This is the platform of a small six-wheel classroom rover. It carries the user's boards and joins the left and right wheel frames. 3,000 are needed a year, for dry indoor use.

Datum: middle of the platform, x rearward, y to the right.

- Usable platform: at least 180 × 120 mm.
- Eight M3 screws from above into brackets at x = −27 and 31, y = ±41.5 and ±63.
- A micro servo, 23 × 12.2 mm, centred at (−80, 0) with its length across the rover; its screws are 28 mm apart.
- Two bodies of the same size at (66, ±57), length fore and aft, each hanging between frame plates whose facing sides are at y = ±50.5 and ±69.5.
- Motor plugs of 5.8 × 4.5 mm section pass up near the middle.
- Boards must be easy to tie down.
- Loads: 5 N of payload; a 100 N hand in the middle, with the wheels 180 mm apart.

Everything here is a hole in a flat plate, so I laser-cut it from 2.5 mm black acrylic, 200 × 142 mm with 5 mm corners. No tool is needed, and the cut edge is finished.

The bracket holes are 3.4 mm. The outer ones lie 8 mm from the edge, which leaves 6.3 mm of material. The three servo openings are 23.3 × 12.5 mm. The rear pair fits between the frame plates, from y = 50.75 to 63.25; only the front one has servo screw holes. A 16 × 7.5 mm slot at x = 12 passes a plug. Narrow slots take ties for the boards.

Across the middle, 175 mm of width remains, a section modulus of 182 mm³. The payload gives 1.2 MPa. The hand gives 100 × 180 / 4 = 4,500 N mm, a mean of 25 MPa if the wheels slide outward, with higher peaks at the slots. That case has no sure margin and must be tested.

The model, in CadQuery:

```python
"""Deck."""

import cadquery as cq

SHEET = 2.5
M3_CLEAR = 3.4
BOX_T = 19
CORNER_R = 0.5  # in the servo openings
ARM_Y = 72  # outer face of the outer arm
PLATE_PITCH = SHEET + BOX_T
BRACKET_X = (-27, 31)  # two brackets for each of the four arm plates
BRACKET_REACH = 6.5
DECK_L = 200
DECK_W = 142
DECK_R = 5
FRONT_SERVO_X, REAR_SERVO = -80, (66, 57)  # a rear servo hangs between the two arm plates
SERVO_L, SERVO_W = 23.3, 12.5  # for an SG90 micro servo, 23 x 12.2 at most; the three openings alike
SERVO_SCREW_PITCH, SERVO_SCREW_D, FRONT_HOLE_X = 28, 2.2, -93
CABLE_SLOT = (12, 0, 16, 7.5, 90)  # slots: x, y, length, width, angle
SERVO_LEAD_SLOT = (-64, 0, 9, 3, 90)
SIDE_SLOT_Y, SIDE_SLOT_W, SIDE_SLOTS = 53, 5, ((-41, 12), (0, 9))  # x, length
DRIVER_SLOTS = ((-34.5, 18, 7, 3.2, -50), (-34.5, -18, 7, 3.2, 0), (1, 18, 7.5, 3.2, 90), (1, -18, 7.5, 3.2, 90))
CONTROLLER_SLOTS = ((48.5, 31, 7.5, 3.2, 90), (76, 31, 8, 3.2, 0), (43, -21, 7.5, 3.2, 0), (88, -21, 5.5, 3.2, 0))
SIDES = (-1, 1)  # left, right
DECK_HOLES = [(x, side * (ARM_Y - SHEET - BRACKET_REACH - k * PLATE_PITCH)) for side in SIDES for k in (0, 1) for x in BRACKET_X]

side_slots = [(x, side * SIDE_SLOT_Y, length, SIDE_SLOT_W, 0) for side in SIDES for x, length in SIDE_SLOTS]

servo_openings = (
    cq.Workplane("XY")
    .pushPoints([(REAR_SERVO[0], side * REAR_SERVO[1]) for side in SIDES])
    .rect(SERVO_L, SERVO_W)
    .extrude(SHEET)
    .moveTo(FRONT_SERVO_X, 0)
    .rect(SERVO_W, SERVO_L)
    .extrude(SHEET)
    .edges("|Z")
    .fillet(CORNER_R)
)

deck = (
    cq.Workplane("XY")
    .rect(DECK_L, DECK_W)
    .extrude(SHEET)
    .edges("|Z")
    .fillet(DECK_R)
    .cut(servo_openings)
    .faces(">Z")
    .workplane(origin=(0, 0, 0))
    .pushPoints(DECK_HOLES)
    .hole(M3_CLEAR)
    .faces(">Z")
    .workplane(origin=(0, 0, 0))
    .pushPoints([(FRONT_HOLE_X, 0), *[(FRONT_SERVO_X, side * SERVO_SCREW_PITCH / 2) for side in SIDES]])
    .hole(SERVO_SCREW_D)
)
for x, y, length, width, angle in (CABLE_SLOT, SERVO_LEAD_SLOT, *side_slots, *DRIVER_SLOTS, *CONTROLLER_SLOTS):
    deck = deck.cut(cq.Workplane("XY").center(x, y).slot2D(length, width, angle).extrude(SHEET))

result = deck
```
